- Carries the turning bell and propeller of a spraying drone's motor; up to 4,940 rpm unloaded, on a full battery.
- Datum: the bell's top face; depths below it.
- Bell: hub 7 mm deep, bore 11.98 mm with a 0.5 mm chamfer at the top face, pressed on.
- Below it, on a 12 mm seat: bearing 6901 from 7 to 13, spacer to 25, second bearing to 31. An M5 x 10 button-head screw with a locking patch and a 15 mm washer, 1.2 mm thick, closes the stack from below and must clamp it.
- Propeller hub: lies on the bell's face, 5 mm thick, with a 16.1 mm centring bore. Nothing may stand above it.
- Load: 115 N of lift, from the bell upward. The propeller is screwed to the bell, so the drive torque bypasses the shaft.
- Outdoors, wet.
- 40,000 a year.

The lift pushes the bell upward, so the shaft needs a head above it. The head is 16 mm across, which also centres the propeller hub, and 4 mm high, so it stays 1 mm below the hub's top.

The shank is 12 mm to suit the bearings, and is ground over its whole length; the press fit and the inner rings depend on it. No wheel can grind a sharp corner under the head, so the corner has a radius of 0.3 mm, which the bell's 0.5 mm chamfer clears. The shank ends 30.4 mm below the bell's face, while the stack is 31 mm long. That 0.6 mm gap lets the screw clamp rings, spacer and bell against the head without bottoming on the shaft, as long as the washer stays flat. The screw's head is 9.5 mm across and the rings' bore 12 mm, so the washer bends between them: it dishes from about 1.3 kN, and a fully tightened M5 pulls more. The screw is therefore tightened to only 1 N m beyond the drag of its patch, which clamps with about 1,000 / (0.2 x 5) = 1,000 N, over eight times the lift. The press fit then only has to centre the bell.

The M5 thread is 11 mm deep, with room beyond it for the tap. The lift adds only 115 / 14.2 = 8 MPa to the screw.

It is a round part with a head, so it is turned from 42CrMo4 bar, then ground and nickel-plated against rust. The shank's 12 mm is its size over the plating: 10 µm of chemical nickel adds 0.02 mm to the diameter, so it is ground to 11.98 mm first.

The model, in FreeCAD:

```python
"""Motor shaft. z runs up its axis; the bell's top face, the datum, lies at z = 57."""

import FreeCAD as App
import Part
from FreeCAD import Vector

UP = (0, 0, 1)
PITCH = {3: 0.5, 4: 0.7, 5: 0.8, 6: 1, 8: 1.25}  # ISO 261 coarse
SHAFT_D = 12
BEARING_Z = (26, 44)
BELL_TOP = 57


def turned(profile):
    points = [Vector(x, 0, z) for x, z in profile]
    face = Part.Face(Part.makePolygon(points + [points[0]]))
    return face.revolve(Vector(0, 0, 0), Vector(*UP), 360)


def drilled(shape, holes):
    """Holes (mouth, way, diameter, depth, kind); a blind thread's tap drill goes four pitches deeper."""
    for mouth, way, d, depth, kind in holes:
        shape = shape.cut(Part.makeCylinder(d / 2, depth, Vector(*mouth), Vector(*way)))
        if kind == "blind":
            shape = shape.cut(Part.makeCylinder((d - PITCH[d]) / 2, depth + 4 * PITCH[d], Vector(*mouth), Vector(*way)))
    return shape


SHAFT_END, SHAFT_HEAD_D = BEARING_Z[0] + 0.6, 16  # it ends short, so that its screw always clamps rings, spacer and bell under the head
SHAFT_PROFILE = [(0, SHAFT_END), (SHAFT_D / 2 - 0.4, SHAFT_END), (SHAFT_D / 2, SHAFT_END + 0.8), (SHAFT_D / 2, BELL_TOP), (SHAFT_HEAD_D / 2, BELL_TOP), (SHAFT_HEAD_D / 2, BELL_TOP + 3.5),
                 (SHAFT_HEAD_D / 2 - 0.5, BELL_TOP + 4), (0, BELL_TOP + 4)]
SHAFT_HOLES = [((0, 0, SHAFT_END), UP, 5, 11, "blind")]

part = turned(SHAFT_PROFILE)
under_head = [e for e in part.Edges if isinstance(e.Curve, Part.Circle)
              and abs(e.Curve.Center.z - BELL_TOP) < 1e-4 and abs(e.Curve.Radius - SHAFT_D / 2) < 1e-4]
part = part.makeFillet(0.3, under_head)  # the grinding wheel's radius under the head, which the bell's chamfer clears
part = drilled(part, SHAFT_HOLES)

result = part
Part.show(result)
```
